Each drive wheel of a cleaning robot turns on a fixed axle, and this part hangs that axle under the chassis. The datum is the axle's centre on the face toward the wheel.

1. The chassis' underside lies 117 mm above. M6 studs point down from it, 18 and 44 mm outboard and 32 to each side.
2. The axle's end is M16 with two flats 14 mm apart. A 30 mm washer bears outside and a nut inside. The wheel, 130 mm across, must come out downward without removing this part.
3. At 55.5 and 85.5 mm up, 27.9 mm behind the axle, M6 pins carry the brush head's links; at the same places ahead of it, M6 screws take a bumper strut with 400 N.
4. Wheel load 300 N, 36 mm outboard; drive torque up to 15 N m.
5. Wet floors. One part must fit left and right: 2,000 a year.

An upright leg for the axle and a flange for the studs make an angle, so I cut it from 5 mm steel sheet and fold it once. The flange reaches 54 mm outboard over the wheel, where the studs are.

The axle sits in a slot 14.2 mm wide, open at the bottom. Loosen the nut, and the wheel drops out. The flats keep the axle from turning while the nut is tightened, and back up the clamped faces against the motor's torque.

The leg is 90 mm wide at the top and tapers toward the axle. At the axle's height 43 mm of width is left beside the slot. The load's lever to the middle of the sheet is 38.5 mm, so 300 N gives 11.6 N m and about 64 MPa, against a yield of 235.

The four holes for links and strut are the same ahead and behind, so the part turns round for the other side. Powder coating protects it, except at the axle and in these four holes. There 0.06 to 0.1 mm a side could fill the 0.2 mm of play that the slot has on the flats and the 6.2 mm holes have on M6, and under the axle's washer and nut the coat would creep and slacken the clamp. So the slot, the four holes, and a 32 mm circle round the axle on both faces, are masked. What stays bare is greased: the holes before pins and screws go in, the rest once the axle's nut is tight.

CAD program (CadQuery, mm):

```python
"""Wheel bracket. About the axle, on the bracket's outer face."""

import cadquery as cq
from math import asin, cos, degrees, radians, sqrt

SIDES = (-1, 1)
CLEAR = {3: 3.4, 4: 4.5, 5: 5.5, 6: 6.6, 8: 9, 10: 10.5}  # clearance holes for screws
CHASSIS_Z = 182
THICK = 5
WHEEL_X = -150
WHEEL_R = 65
AXLE_THREAD = 16
AXLE_FLATS = 14
BRACKET_W, BRACKET_REACH = 90, 54
BRACKET_SCREWS = [(dx, dy) for dx in (-32, 32) for dy in (18, 44)]
ROLLER_X = -33
LIFT = 25
LINK_L = 90
PIVOT_HOLE = 6.2
LINK_TILT = degrees(asin(LIFT / 2 / LINK_L))
ANCHOR_X = ROLLER_X - LINK_L * cos(radians(LINK_TILT))
PIVOT_ZS = (108, 138)

top, w = CHASSIS_Z - WHEEL_R, BRACKET_W / 2

# The folded sheet, with an inner radius of its thickness
sheet = (
    cq.Workplane("YZ", origin=(-w, 0, 0))
    .moveTo(-THICK, -24)
    .lineTo(-THICK, top - 2 * THICK)
    .tangentArcPoint((2 * THICK, 2 * THICK))
    .lineTo(BRACKET_REACH, top)
    .lineTo(BRACKET_REACH, top - THICK)
    .lineTo(THICK, top - THICK)
    .tangentArcPoint((-THICK, -THICK))
    .lineTo(0, -24)
    .close()
    .extrude(BRACKET_W)
)

# The upright narrows toward the axle
outline = (
    cq.Workplane("XZ")
    .polyline([(-w - 1, 61), (-w - 1, 44), (-20, -22), (20, -22), (w + 1, 44), (w + 1, 61)])
    .close()
    .extrude(THICK)
    .edges("|Y and <Z")
    .fillet(14)
)
waste = cq.Workplane("XZ").rect(BRACKET_W, 120).extrude(THICK).cut(outline)

# The axle's slot, open at the bottom
axle_r, flat = (AXLE_THREAD + 0.3) / 2, AXLE_FLATS / 2 + 0.1
shoulder = sqrt(axle_r**2 - flat**2)
slot = (
    cq.Workplane("XZ")
    .moveTo(-flat, -30)
    .lineTo(-flat, shoulder)
    .threePointArc((0, axle_r), (flat, shoulder))
    .lineTo(flat, -30)
    .close()
    .extrude(THICK)
)

pivots = (
    cq.Workplane("XZ")
    .pushPoints([(side * (ANCHOR_X - WHEEL_X), z + LIFT / 2 - WHEEL_R) for side in SIDES for z in PIVOT_ZS])
    .circle(PIVOT_HOLE / 2)
    .extrude(THICK)
)
screws = (
    cq.Workplane("XY", origin=(0, 0, top - THICK))
    .pushPoints(BRACKET_SCREWS)
    .circle(CLEAR[6] / 2)
    .extrude(THICK)
)

result = sheet.cut(waste).cut(slot).cut(pivots).cut(screws)
```
